The base of our spray robot is a box 191 mm high; this piece closes its top and carries everything above. Datum: centre, y to the rear. Below: columns with M6 ends at (±173, ±90); suspension guides with 8.47 mm pilots, 2.5 long, and M6 at (±106, ±55); M4 posts at (±70, −188), (±112, −122), (±81, 136). Above: M4 spacers at (±147, ±181), (±104, 8), (±104, −102), (±35, 185). Two screen-post feet centred on (±144.4, −128), each with 5.5 mm holes at ±14, ±29 and a 15 mm cable bore; one foot can see 35 N m fore and aft. Wire saddles need 5 mm holes at (±134, ±74), harness grommets 32 mm at (±130, 125), the tray drain 12.5 mm at (−82, 40). Cooling air rises at both sides. Surrounding skirt: 374 × 424 inside, corners 92. Drips possible. 120 a year.

One flat plate can do all of this, so I laser-cut it from 4 mm S235 and powder-coat it against the drips. The outline is 372 × 422 mm, 1 mm inside the skirt all round.

The guides decide the accuracy. Their four holes are reamed to 8.5 mm, so the 8.47 mm pilots locate them and the screws only clamp. Powder lies about 0.08 mm thick on each wall and would narrow these holes to about 8.34 mm, too tight for the pilots, so all four are plugged while the plate is coated. Column and spacer holes have ordinary clearance, 6.6 for M6 and 4.5 for M4.

A screen foot with 35 N m on bolt rows 58 mm apart pulls with about 0.6 kN on one pair. I make its holes 6.4 mm for M5 nuts pressed in from below, so that the pull draws them against the plate and the posts are screwed down from above. The nuts go in before the powder, into bare steel, and their threads are plugged for it too.

For the air I cut a 30 × 120 mm slot at each side, at x = ±158, between the columns.

The part in FreeCAD (millimetres):

```python
"""Top plate."""

import math

import FreeCAD as App
import Part
from FreeCAD import Vector

CLEAR = {3: 3.4, 4: 4.5, 5: 5.5, 6: 6.6}
CLINCH = {3: 4.2, 4: 5.4, 5: 6.4}  # holes for self-clinching nuts


def four(x, y):
    return [(x, y), (-x, y), (-x, -y), (x, -y)]


def pair(x, y):
    return [(x, y), (-x, y)]


WIDTH = 380
LENGTH = 430
CORNER = 95
DECK_SCREWS = four(147, 181)
STOP_AT = (0, 185)
STOP_SPACER_X = 35
PLATE_INSET = 4
BOTTOM_T = 4
TOP_Z = 261
TOP_T = 4
TOP_TOP = TOP_Z + TOP_T
COLUMNS = four(173, 90)
HARNESS_D, GROMMETS = 32, pair(130, 125)  # beside the drip tray, and over no board
BARB_HOLE = 12.5
SADDLES = four(134, 74)
SADDLE_HOLE = 5
STRAP_X = 81
BULKHEAD_Y = 142
STAY = (10, 12, 30)
STAYS = pair(STRAP_X, BULKHEAD_Y - STAY[1] / 2)
ROOF_POSTS = pair(70, -188) + pair(112, -122)
GUIDE_X = 106
GUIDE_Y = 55
GUIDES = [(GUIDE_X, GUIDE_Y), (GUIDE_X, -GUIDE_Y), (-GUIDE_X, -GUIDE_Y), (-GUIDE_X, GUIDE_Y)]
PILOT_D = 8.5
SHROUD_TOP = 465
POST_X = 142
POST_Y = -128
LEAN = 0.7
FOOT_HOLES = four(14, 29)
FOOT_BORE = 15
CORE_Z = TOP_TOP + BOTTOM_T
MAST_Y = -47
CASE_FEET = four(104, 55)
TRAY_Y = -26
TRAY_DRAIN = (-82, 66)


def post_x(z):
    """The middle of the left post, which leans inward."""
    return POST_X - (z - SHROUD_TOP) * math.tan(math.radians(LEAN))


FEET = pair(post_x(CORE_Z), POST_Y)


def rounded_box(width, length, height, radius, x=0, y=0):
    """A box standing on z = 0 around (x, y), with its upright edges rounded."""
    box = Part.makeBox(width, length, height, Vector(x - width / 2, y - length / 2, 0))
    uprights = [e for e in box.Edges if abs(e.Vertexes[0].Z - e.Vertexes[1].Z) > height / 2]
    return box.makeFillet(radius, uprights)


def footprint(height, inset=0.0):
    """The base's outline, raised to a height."""
    return rounded_box(WIDTH - 2 * inset, LENGTH - 2 * inset, height, CORNER - inset)


def around(centres, offsets):
    return [(x + u, y + v) for x, y in centres for u, v in offsets]


FOOT_SCREWS = around(FEET, FOOT_HOLES)
SPACERS = DECK_SCREWS + around([(0, MAST_Y)], CASE_FEET) + pair(STOP_SPACER_X, STOP_AT[1])

plate = footprint(TOP_T, PLATE_INSET)
# the cooling air comes up here
openings = [rounded_box(30, 120, TOP_T, 10, x, y) for x, y in pair(158, 0)]
for d, places in ((CLEAR[6], COLUMNS), (PILOT_D, GUIDES), (CLEAR[4], SPACERS + ROOF_POSTS + STAYS), (FOOT_BORE, FEET), (HARNESS_D, GROMMETS),
                  (BARB_HOLE, around([(0, TRAY_Y)], [TRAY_DRAIN])), (SADDLE_HOLE, SADDLES), (CLINCH[5], FOOT_SCREWS)):
    for x, y in places:
        openings.append(Part.makeCylinder(d / 2, TOP_T, Vector(x, y, 0)))

result = plate.cut(openings)
Part.show(result)
```
